The stationary half of a contactor's AC magnet pulls an armature in over 7 mm and holds it quietly against 62 N of springs, on a 220 V, 50 Hz supply that can sag to 187 V or rise to 242 V, and must let go once the supply is cut. Measured from the coil's centreline and the bobbin's foot, the 2,250-turn coil has a bobbin 24.2 mm tall with a bore of at least 22.4 × 20.4 mm, reaching 22.4 mm out along the 20.4 mm side; the armature stops at a height of 13 mm and has three faces 22 mm deep, one 20 mm wide in the middle and one from 23 to 34 mm out on each side. Two copper rings of 2.5 × 1.5 mm bar each enclose the outermost 7 mm of an outer pole, two rubber cushions 10 mm either side of centre carry the core in a 68.6 × 22.6 mm recess, whose long sides are only 2 mm wide ribs at the centre and 21 mm either side of it, with room for rivet heads between them, and 100,000 dry-cabinet units are built a year.

Alternating flux would heat a solid core with eddy currents, so this is a riveted stack of 0.5 mm electrical steel stampings, 22 mm thick.

At 187 V the peak flux is 187 × √2 / (314 × 2,250) = 0.37 mWb. In a 20 mm centre leg with 95% steel that gives 0.37 mWb / (20 × 22 × 0.95 mm²) = 0.9 T. At 242 V, where the flux is highest, it is 0.9 × 242 / 187 = 1.2 T, still short of saturation. Each outer leg carries half the flux, so 11 mm is enough. The 13 mm windows clear the bobbin by 0.6 mm.

Pull from a single flux would fall to zero twice a cycle and let the armature chatter. A groove across each outer pole takes a copper ring, which delays the flux in the 7 mm it encloses. The groove is 2.5 mm deep for a 1.5 mm ring, so the armature strikes steel and never the copper.

The outer faces are ground to meet the armature. The centre leg is 0.2 mm shorter, and that gap keeps remanence from holding the magnet shut.

The part in build123d (millimetres):

```python
"""Fixed core. Its underside is z = 0, and the bobbin's foot is at z = 11."""

from build123d import *

BOTH = (-1, 1)
RESIDUAL_GAP = 0.2
STACK, TONGUE, CORE_WINDOW, LEG = 22, 20, 13, 11
CORE_HALF = TONGUE / 2 + CORE_WINDOW + LEG
CORE_LEGS = 13
RIVET_D = 3
RIVET_Y = (-28.5, -14, 14, 28.5)
RING_BAR = 2.5
SHADED = 7
GROOVE_DEPTH = 2.5


def e_stack(legs, centre_leg):
    """An E of laminations with its back on z = 0 and its legs upward."""
    with BuildPart() as stack:
        with BuildSketch(Plane.YZ):
            Rectangle(2 * CORE_HALF, LEG + legs, align=(Align.CENTER, Align.MIN))
            with Locations((0, LEG)):
                Rectangle(TONGUE + 2 * CORE_WINDOW, legs, align=(Align.CENTER, Align.MIN), mode=Mode.SUBTRACT)
                Rectangle(TONGUE, centre_leg, align=(Align.CENTER, Align.MIN))
            with Locations(*[(y, LEG / 2) for y in RIVET_Y]):
                Circle(RIVET_D / 2 + 0.05, mode=Mode.SUBTRACT)
        extrude(amount=STACK / 2, both=True)
    return stack.part


stock = 0

with BuildPart() as core:
    add(e_stack(CORE_LEGS + stock, CORE_LEGS - RESIDUAL_GAP + stock))
    with Locations(*[(0, s * (CORE_HALF - SHADED - RING_BAR / 2), LEG + CORE_LEGS) for s in BOTH]):
        Box(STACK, RING_BAR, 2 * GROOVE_DEPTH, mode=Mode.SUBTRACT)

result = core.part
```
